About 165 L/min of spent air leaves a vacuum ejector through a felt pad in the side of its body; this part holds the pad in, lets the air out and must lever off with a small tool. Its seat is a rebate of 38.2 x 18.6 mm, 1.35 mm deep, and it should end flush with the body. The window behind runs through the body, 14.8 mm high at its narrowest, to a ledge that faces away, 11 mm behind the outer face and starting 7.55 mm above and below the window's centre. The felt pushes outward and has notches 4.4 mm wide in both long edges, 9.5 mm forward and 4.5 mm rearward of that centre, with floors 6.2 mm from the centreline; other places along the edges are taken by the opposite cover's hooks. Yearly need is 30,000, for use at 5 to 50 °C.

The only ledge that faces away lies 11 mm behind the outer face, so four snap arms reach right through the window to it. They stand in the felt's notches, clear of the opposite cover's hooks.

The length makes them gentle springs. Each 0.7 mm barb must bend in by 0.6 mm to pass the window, which strains a 1.2 mm arm by 1.5 x 1.2 x 0.6 / 10² = 1.1 %. ABS takes that at each change of felt. The barbs' catching faces slope by 0.25 mm over their 0.7 mm, which helps them off the ledge when the cover is levered; square ones would lock. Dry ABS may still grip at this slope of 20 degrees, so the release is to be tested.

The panel is 37.8 x 18.2 x 1.2 mm, which leaves up to 0.2 mm round it and 0.15 mm behind it. Sixteen slots, 1 mm wide and leaning 20 degrees, open about 200 mm², so the air leaves at roughly 14 m/s. They stop at the arms' inner faces, so each arm stands on unbroken panel.

It is injection-moulded, with slides for the barbs.

The part in FreeCAD (millimetres):

```python
"""Louvred cover. Its barbs slope, so that it levers off for a new silencer."""

import FreeCAD as App
import Part
from FreeCAD import Vector

THICK = 16
SIDE = THICK / 2
WINDOW_L = 38.2
WINDOW_H = 18.6
PANEL_T, LEDGE_Y = 1.2, 3
SLOTS, SLOT_W, SLOT_PITCH, SLOT_LEAN, GRILLE_L, GRILLE_H = 16, 1, 2.02, 20, 32.4, 12.2
HOOKS_X, HOOK_W, HOOK_Z, HOOK_CATCH, HOOK_SLOPE = (-9.5, 4.5), 4.4, 7.3, SIDE + LEDGE_Y, 0.25


def span(size, middle=0):
    return middle - size / 2, middle + size / 2


def pad(x, y, z):
    return Part.makeBox(x[1] - x[0], y[1] - y[0], z[1] - z[0], Vector(x[0], y[0], z[0]))


def profile(start, end, corners):
    """Extrudes a polygon of (y, z) along x."""
    points = [Vector(start, y, z) for y, z in corners]
    return Part.Face(Part.makePolygon(points + points[:1])).extrude(Vector(end - start, 0, 0))


def hook(root, catch, face, slope=0, thick=1.2, barb=0.7, nose=1.3):
    """A snap arm's section as (across, along): it stands on root, and its barb catches at catch, beyond face; with a slope it lets go."""
    out, on = (1 if face > 0 else -1), (1 if catch > root else -1)
    heel, crest = catch - on * 0.35 * slope, catch + on * 0.65 * slope
    return [(face - out * thick, root), (face, root), (face, heel), (face + out * barb, crest), (face + out * barb, crest + on * 0.2),
            (face - out * 0.15, crest + on * nose), (face - out * (thick - 0.2), crest + on * nose)]


def make_blank_cover(slope=0):
    """Its outer face lies at y = 0; the felt presses it outward until the hooks catch behind the window's ledge"""
    panel = pad(span(WINDOW_L - 0.4), (0, PANEL_T), span(WINDOW_H - 0.4))
    panel = panel.makeFillet(0.3, [e for e in panel.Edges if e.BoundBox.YLength > PANEL_T / 2])
    hooks = []
    for x in HOOKS_X:
        for face in (-HOOK_Z, HOOK_Z):
            hooks.append(profile(*span(HOOK_W, x), [(y, z) for z, y in hook(PANEL_T, HOOK_CATCH, face, slope)]))
    return panel.fuse(hooks).removeSplitter()


cover = make_blank_cover(HOOK_SLOPE)

slot = pad(span(SLOT_W), (0, PANEL_T), span(2 * GRILLE_H))
slot.rotate(Vector(0, 0, 0), Vector(0, 1, 0), SLOT_LEAN)
slots = [slot.translated(Vector(-0.3 + (i - (SLOTS - 1) / 2) * SLOT_PITCH, 0, 0)) for i in range(SLOTS)]
grille = pad(span(GRILLE_L), (0, PANEL_T), span(GRILLE_H)).common(Part.makeCompound(slots))

result = cover.cut(grille).removeSplitter()
Part.show(result)
```
